This part links a torch lifter's nut, ram and guides. Datums: the screw's axis and the slide's top face round the nut.

- Guides: 8 mm shafts 27 mm either side, with four ball bushings, 15 x 24 mm, rated 260 N. Overhang 3 N m, peak thrust 330 N.
- Nut: head 19.8 mm wide and 6 mm thick, tongue reaching 23 mm forward, nose 16.2 mm. It must sink 7 mm without turning.
- Nut retainer: 2 mm plate on the top face, by which the slide hangs on the nut. M3 screws 13 mm either side, 4 mm in front of and behind the axis.
- Ram: 22 mm spigot, 17 mm long, from below. Its flat for a set screw is in front, 8 mm above the ram's shoulder.
- Touch switch, 16 mm in front of the axis: M2 screws 20.25 and 29.75 mm left, 17.2 mm up.
- Limit cam, 13 mm behind the axis: M3 screws 15 mm left, 13 and 21 mm down.

Room: 33 mm downward. Upward, a 28 mm square housing stands on the axis, and the motor plate is 30 mm away. Inside width 78.4 mm. On the right, switches reach to 13 mm behind the axis, and the pins of a connector in the motor plate to 12.4 mm in front of it. 1,000 yearly.

Only 33 mm is free below the datum, too little for two 24 mm bushings in line. So the body is 33 mm long and two ears run 26 mm up beside the housing, 35 mm apart. Each 59 mm bore takes two bushings, 30.8 mm between centres, held by circlips, with a 6.8 mm spacer between them. The overhang loads each with 3 / (2 x 0.0308) = 49 N, against 260 N.

It is milled from 6061-T6 and anodised, with bushing seats and ram socket bored last in one set-up.

A window 20 mm wide and 13 mm deep keys the nut's head and leaves it 7 mm to sink. The nose passes through a 16.5 mm hole. The ram's socket is 22 mm across and 18 mm deep, with an M5 thread for a set screw.

The slide is 74 mm wide. Its right ear is only 20 mm from front to back and passes 3 mm clear of the switches and 2.4 mm clear of the connector's pins.

CAD program (FreeCAD, mm):

```python
"""Slide. The origin is on the screw's axis, in the top face round the nut; +z points down, +y forward and +x right, seen from the front."""

import FreeCAD as App
import Part
from FreeCAD import Vector
from math import radians, tan

PITCH = {2: 0.4, 3: 0.5, 4: 0.7, 5: 0.8, 6: 1, 8: 1, 12: 1}  # M8 and M12 are fine threads
CORE = {2: 1.6, 3: 2.5, 4: 3.3, 5: 4.2, 6: 5, 8: 7, 12: 11}
LEAD_IN, EDGE = 0.5, 0.3
LENGTH = 190
PLATE = 8
STROKE = 100
UP_OVERRUN, DOWN_OVERRUN = 5, 6  # from limit switch to hard stop; the motor coasts about 4 going down and less going up
SHOULDER_X = 31
CAP_T = 2
SHAFT_Y = 27
SHAFTS = [(-SHAFT_Y, 0), (SHAFT_Y, 0)]
BUSHING_D = 15
CLIP_GROOVE_D, CLIP_GROOVE_W, CLIP_LAND = 15.7, 1.1, 1  # DIN 472, 15 x 1
EAR_L, EAR_H, EAR_GAP, EAR_RELIEF = 59, 20, 35, 9  # the ears reach up beside the bearing housing; the right one is thinner from front to back, to pass the connector and the switches
RETAINER_T = 2
RETAINER_TAP = 7
RETAINER_SCREWS = [(a, b) for a in (-13, 13) for b in (-4, 4)]
SLIDE_X = SHOULDER_X + CAP_T + 3 + UP_OVERRUN + RETAINER_T  # the heads of the housing's M3 screws are the upper stop
SLIDE_L = LENGTH - PLATE - STROKE - DOWN_OVERRUN - SLIDE_X
EAR_START = SLIDE_L - EAR_L
CLIP_GROOVES = (EAR_START + CLIP_LAND, SLIDE_L - CLIP_LAND - CLIP_GROOVE_W)
SLIDE_W, SLIDE_FOOT, SLIDE_TOP = 74, -13, 16
WINDOW_W, PASSAGE_D = 20, 16.5
NUT_HEAD_T = 6
FLOAT = 7  # the touch contact closes at 1.5, and the other 5.5 take the motor's coast
WINDOW_L = NUT_HEAD_T + FLOAT
RAM_SPIGOT_D = 22
RAM_SOCKET_L = 18
RAM_SCREW_BACK = 8
CAM_AT = 17
CAM_TAP = 9
CAM_SCREWS = [(-4, -15), (4, -15)]
TOUCH_HOLES = [(-4.75, -2.2), (4.75, -2.2)]
TOUCH_AT, TOUCH_TAP = (-25, -15), 4.5  # across and along the slide
TOUCH_SCREWS = [(TOUCH_AT[0] - a, TOUCH_AT[1] + b) for a, b in TOUCH_HOLES]


def point_of(d):
    """Length of a 140 degree drill point."""
    return d / 2 * tan(radians(20))


def core_depth(size, depth):
    return depth + 2 * PITCH[size]


def tapped(size, depth, start, way):
    """A blind tapped hole, from start along the unit vector way."""
    r, core, end = size / 2, CORE[size] / 2, core_depth(size, depth)
    thread = Part.makeCylinder(r, depth, start, way)
    drilled = Part.makeCylinder(core, end - depth, start + way * depth, way)
    point = Part.makeCone(core, 0, point_of(CORE[size]), start + way * end, way)
    return thread.fuse(drilled).fuse(point)


def seat(d, depth, start, way, lead=LEAD_IN):
    """A flat-bottomed bore with a lead-in, from start along the unit vector way."""
    mouth = Part.makeCone(d / 2 + lead, d / 2, lead, start, way)
    bore = Part.makeCylinder(d / 2, depth - lead, start + way * lead, way)
    return mouth.fuse(bore)


side, ear = SLIDE_W / 2, EAR_H / 2
corners = [(-side, SLIDE_FOOT), (EAR_RELIEF, SLIDE_FOOT), (EAR_RELIEF, -ear), (side, -ear), (side, ear), (EAR_GAP / 2, ear), (EAR_GAP / 2, SLIDE_TOP), (-side, SLIDE_TOP)]
outline = Part.makePolygon([Vector(x, y, EAR_START) for x, y in corners + corners[:1]])
slide = Part.Face(outline).extrude(Vector(0, 0, EAR_L))
slide = slide.cut(Part.makeBox(EAR_GAP, 2 * SLIDE_TOP, -EAR_START, Vector(-EAR_GAP / 2, -SLIDE_TOP, EAR_START)))

w = WINDOW_W / 2
left, right = Vector(-w, 0, 0), Vector(w, 0, 0)
top_right, top_left = Vector(w, SLIDE_TOP, 0), Vector(-w, SLIDE_TOP, 0)
window = Part.Wire([
    Part.Arc(left, Vector(0, -w, 0), right).toShape(),
    Part.LineSegment(right, top_right).toShape(),
    Part.LineSegment(top_right, top_left).toShape(),
    Part.LineSegment(top_left, left).toShape(),
])
slide = slide.cut(Part.Face(window).extrude(Vector(0, 0, WINDOW_L)))

down, up = Vector(0, 0, 1), Vector(0, 0, -1)
forward, back = Vector(0, 1, 0), Vector(0, -1, 0)
holes = [
    Part.makeCylinder(PASSAGE_D / 2, SLIDE_L),
    seat(RAM_SPIGOT_D, RAM_SOCKET_L, Vector(0, 0, SLIDE_L), up),
]
for a, b in SHAFTS:
    for z, way in ((EAR_START, down), (SLIDE_L, up)):
        holes.append(seat(BUSHING_D, EAR_L / 2, Vector(a, b, z), way, EDGE))
for a, b in SHAFTS:
    for z in CLIP_GROOVES:
        holes.append(Part.makeCylinder(CLIP_GROOVE_D / 2, CLIP_GROOVE_W, Vector(a, b, z)))
for a, b in RETAINER_SCREWS:
    holes.append(tapped(3, RETAINER_TAP, Vector(a, b, 0), down))
for a, z in TOUCH_SCREWS:
    holes.append(tapped(2, TOUCH_TAP, Vector(a, SLIDE_TOP, z), back))
for z, a in CAM_SCREWS:
    holes.append(tapped(3, CAM_TAP, Vector(a, SLIDE_FOOT, CAM_AT + z), forward))
holes.append(Part.makeCylinder(5 / 2, SLIDE_TOP, Vector(0, SLIDE_TOP, SLIDE_L - RAM_SCREW_BACK), back))
for hole in holes:
    slide = slide.cut(hole)

result = slide
Part.show(result)
```
